- Holds a small radio module on top of a chip, in two places in a light quadcopter.
- Place one: chip 7 x 7 mm, its top edges chamfered by 0.2 mm, under a flat receiver board of 15 x 11 mm and 0.6 g.
- Place two: chip face 7 x 7 mm, behind it a transmitter board of 13 x 11 mm and 1.3 g.
- The two faces are parallel. They may lie up to 2 mm apart and must not touch electrically.
- Shock: 250 g in a hard landing, in any direction. Motor vibration all the time.
- No screws or holes are available on either module.
- 60,000 a year, placed by hand.

With no holes to use, the pad itself must be the fastening, so it is double-sided foam tape. Foam also insulates and softens vibration.

It has the chips' own outline, 7 x 7 mm, so one size serves both places. The heavier module pulls with 0.0013 kg × 2,450 m/s² = 3.2 N in a hard landing. Over 48 mm² that is 0.07 MPa, and only for a moment. Whether the adhesive holds it when warm is to be tested.

The thickness is 1.5 mm, which keeps the boards apart and stays inside the 2 mm. The corners are rounded to 1 mm, since a sharp corner is where tape starts to peel. Die cutting from the roll gives this outline in one stroke.

CAD program (FreeCAD, mm):

```python
"""Foam pad."""

import FreeCAD as App
import Part
from FreeCAD import Vector

PAD_W, PAD_T, PAD_ROUND = 7, 1.5, 1

pad = Part.makeBox(PAD_W, PAD_W, PAD_T, Vector(-PAD_W / 2, -PAD_W / 2, 0))
corners = [e for e in pad.Edges if e.BoundBox.ZLength > PAD_T / 2]
pad = pad.makeFillet(PAD_ROUND, corners)

result = pad
Part.show(result)
```
